Across a sliding drawer frame runs a member from which a pick-up head hangs. Take the drawer's centre line and the lower edges of its two side bars as datums. The bars are 3 mm thick, their outer faces lie at ±146 mm, and they rest on the member's ends. The head's two uprights, their outer faces at ±47 mm, are welded to its front face with their tops level with the bars' lower edges. The suction cups hang 400 mm below. If they strike something, 80 N pushes them fore and aft, or 115 N sideways. Hands can reach the ends; ten a year are needed.

Twisting decides the section. The fore-and-aft push gives 80 x 0.39 = 31 N m, half of it to each side. An open 30 x 30 x 2 angle has a torsion constant of about 155 mm⁴, and the cups would swing by nearly 50 mm. A closed 20 x 20 x 1.5 square tube has about 9,500 mm⁴. It twists 0.002 rad over the 99 mm from upright to side bar, which is 0.8 mm at the cups, at 15 MPa of shear.

Sideways, 115 N bends it to roughly 24 MPa. Mild steel has ample reserve for both.

The tube is 292 mm long, so both ends run right out under the side bars for welding. Its flat front face takes the uprights. Both sawn ends have 0.25 mm chamfers, inside and out, because fingers reach them. Paint follows after welding.

The model, in build123d:

```python
"""Head beam, along X from the drawer's centre line. The origin lies on the tube's axis, 10 mm below the side bars' lower edges."""

from build123d import *

TUBE, TUBE_WALL, TUBE_CORNER = 20, 1.5, 2  # square tube
EDGE_BREAK = 0.25                        # cut edges that a hand meets, on pieces too large for the tumbler
DRAWER_WIDTH = 292
PX = (1, 0, 0)
PY = (0, 1, 0)
UP = (0, 0, 1)
ON_BASE = (Align.CENTER, Align.CENTER, Align.MIN)


def spot(origin, z=UP, x=None):
    """A place with its z axis, and its x axis where that matters."""
    return Plane(origin, x_dir=x or (PY if abs(z[0]) else PX), z_dir=z).location


def peg(origin, along, d, length, mode=Mode.ADD):
    with Locations(spot(origin, along)):
        Cylinder(d / 2, length, align=ON_BASE, mode=mode)


def drill(holes):
    for hole in holes:
        peg(hole.at, hole.along, hole.d, hole.depth, Mode.SUBTRACT)


def square_tube(start, end, holes=()):
    with BuildPart() as tube:
        with BuildSketch(Plane.YZ.offset(start)):
            RectangleRounded(TUBE, TUBE, TUBE_CORNER)
            RectangleRounded(TUBE - 2 * TUBE_WALL, TUBE - 2 * TUBE_WALL, TUBE_CORNER - TUBE_WALL, mode=Mode.SUBTRACT)
        extrude(amount=end - start)
        drill(holes)
    return tube.part


sawn = square_tube(-DRAWER_WIDTH / 2, DRAWER_WIDTH / 2)

with BuildPart() as bar:
    add(sawn)
    chamfer([edge for end in bar.faces().filter_by(Axis.X) for edge in end.edges()], EDGE_BREAK)

result = bar.part
```
